The bond force of a die bonder comes from a voice coil, and this part carries the coil on the moving body and into the magnet's ring gap. From the body's top face at z = 0, which has a recess 16 mm across and 1 mm deep with the end of the collet holder's M6 stud standing 0.5 mm up from its floor, the steel pole is 26 mm across and spans z = 8 to 15, the cup round it is 34.2 mm inside with its rim at z = 8 and its floor at z = 24.5, and the coil, 28 mm inside, 33.4 mm outside and 12 mm long, must sit with its middle level with the pole's. The coil pushes down with up to 15 N for 5 s in every 30 s and makes 17 W meanwhile, the travel is ±0.5 mm without contact or braking, and a carrier at 275 °C lies about 40 mm below; 12 a year go into cleanrooms.

Apart from the coil, nothing that conducts should move in the magnet's gap, since eddy currents in a metal sleeve would brake a light touchdown. PEEK does not conduct and keeps its strength when the coil warms. For twelve pieces it is turned from rod.

Between the 26 mm pole and the 28 mm coil there is 1 mm per side. I give 0.4 mm to the air gap and 0.6 mm to the sleeve's wall. The coil has the same 0.4 mm to the cup.

A flange as wide as the coil lifts it to z = 5.5, which puts its middle at z = 11.5, level with the pole's. The coil's push lands on this flange, so the glue is not loaded alone: 15 N on 258 mm² is 0.06 MPa. The sleeve runs 1 mm past the coil and ends 6 mm short of the cup's floor.

The inner end of the coil's 0.25 mm wire leaves through a radial groove in the flange's top, 1 mm wide and 0.5 mm deep, from the sleeve to the rim. On a plain flange it would be pinched under the coil and tilt it, and outside the coil the 0.4 mm to the cup is too tight for it, as only 0.15 mm would be left. The groove comes out 2.5 mm short of the cup's rim, so the wire is clear of the cup. It is milled after turning.

A spigot of 15.97 mm centres the former in the body. It is 0.9 mm long in the 1 mm recess, so the flange seats flat. The 8 mm bore clears the M6 stud, which reaches 0.4 mm into the spigot.

The model, in build123d:

```python
"""Coil former."""

from build123d import *

SPIGOT_PLAY = 0.03
POLE = (26, 7)
FORMER_BASE = 5.5
COIL = (28, 33.4, 12)
COIL_GAP = 0.4
FORMER_SPIGOT = (16, 1)
WIRE_GROOVE = (1, 0.5)  # width, depth


def draw(sketch, corners):
    """Sketches an outline; a corner's third number is its radius."""
    Polygon(*[c[:2] for c in corners], align=None)
    for c in corners:
        if len(c) > 2 and c[2] > 0:
            fillet(sketch.vertices().sort_by_distance((c[0], c[1], 0))[0], c[2])


def turned(profile, mode=Mode.ADD):
    """Revolves a profile of (diameter, z) about z; a corner's third number is its radius."""
    with BuildSketch(Plane.XZ) as half:
        draw(half, [(d / 2, *rest) for d, *rest in profile])
    revolve(half.sketch, Axis.Z, mode=mode)


(core, outside, height), inside = COIL, POLE[0] + 2 * COIL_GAP
top, spigot, foot = FORMER_BASE + height + 1, FORMER_SPIGOT[0] - SPIGOT_PLAY, 0.1 - FORMER_SPIGOT[1]
with BuildPart() as part:
    turned([(8, foot), (spigot, foot), (spigot, 0), (outside, 0), (outside, FORMER_BASE), (core, FORMER_BASE), (core, top), (inside, top), (inside, 3), (8, 3)])
    with BuildSketch(Plane.XY.offset(FORMER_BASE - WIRE_GROOVE[1])) as groove:  # lets the coil's inner end out
        Rectangle(outside, WIRE_GROOVE[0], align=(Align.MAX, Align.CENTER))
        Circle(core / 2, mode=Mode.SUBTRACT)
    extrude(groove.sketch, WIRE_GROOVE[1], dir=(0, 0, 1), mode=Mode.SUBTRACT)

result = part.part
```
